Patch cords of 5 to 7.5 mm diameter run through this open guide on the front of a 19-inch rack panel. They must go in and out sideways while plugged in at both ends, yet no straight pull may free them, and 16 cords of 6 mm must fit. Its back sits on the flat front of a 1 mm mild steel panel, whose rear must stay flat. From the middle of that seat it may reach 22.2 mm up and down and 50 mm forward; some are mounted turned by 90 degrees, between two M6 screws with 12 mm heads, 15.875 mm either side of the middle. A snagged cord tugs with 10 N at the farthest point, up, down, sideways or forward, and must leave no lasting set. Indoor use; 70,000 a year.

Two lips in one plane would let a cord slip straight out through the gap, so I overlap them, one behind the other. At 43 mm height, 25 mm lips overlap by only 7 mm, and a cord held against the long arm can still slip out between them: one straight pull, steeply down and forward, frees even a 5 mm cord that lies behind the inner lip. So both lips are 32 mm long: they overlap by 21 mm and leave 43 - 1.2 - 32 = 9.8 mm under the long arm, so a cord has to go forward first and then down. Arms of 45 and 34 mm leave a 9.8 mm passage in 1.2 mm strip, enough for a 7.5 mm cord and paint. The room behind the inner lip, 31.6 x 40.6 mm, holds about 20 cords at 45% fill.

DC01 steel can be spot welded to the panel, with nothing standing out behind. The strip is 13.5 mm wide, which clears the screw heads by 3 mm. A 10 N tug on a 43.2 mm lever gives 432 / 3.24 = 133 MPa, against a yield of about 200; 1.0 mm would reach 193.

At 70,000 a year, a multi-slide wraps coil round a mandrel, so all four bends share a 0.6 mm inside radius. The tips have 2 mm corners, and the burr is tumbled off to spare the cords.

The model, in CadQuery:

```python
"""Ring. One strip with four bends, long arm on top. Origin: the middle of the base's weld face."""

import cadquery as cq

CORNER_R = 2.0                  # ring tips
RING_T = 1.2
RING_BEND_R = 0.6
RING_W = 13.5
RING_H = 43.0
LONG_ARM, SHORT_ARM = 45.0, 34.0
LIP = 32.0                      # overlap by 21, so that no straight pull frees a cord

top, bottom = RING_H / 2, -RING_H / 2
ring = (
    cq.Workplane("YZ", origin=(-RING_W / 2, 0, 0))
    .polyline([
        (LONG_ARM, top - LIP), (LONG_ARM, top), (0, top),
        (0, bottom), (SHORT_ARM, bottom), (SHORT_ARM, bottom + LIP),
        (SHORT_ARM - RING_T, bottom + LIP), (SHORT_ARM - RING_T, bottom + RING_T),
        (RING_T, bottom + RING_T), (RING_T, top - RING_T),
        (LONG_ARM - RING_T, top - RING_T), (LONG_ARM - RING_T, top - LIP),
    ])
    .close()
    .extrude(RING_W)
)
# bends, inside then outside
ring = (
    ring.edges("|X")
    .filter(lambda e: abs(abs(e.Center().z) - (top - RING_T)) < 0.01)
    .fillet(RING_BEND_R)
)
ring = (
    ring.edges("|X")
    .filter(lambda e: abs(abs(e.Center().z) - top) < 0.01)
    .fillet(RING_BEND_R + RING_T)
)
# rounded tips spare the cords
ring = ring.edges("|Y").filter(lambda e: e.Length() < 1.5 * RING_T).fillet(CORNER_R)

result = ring
```
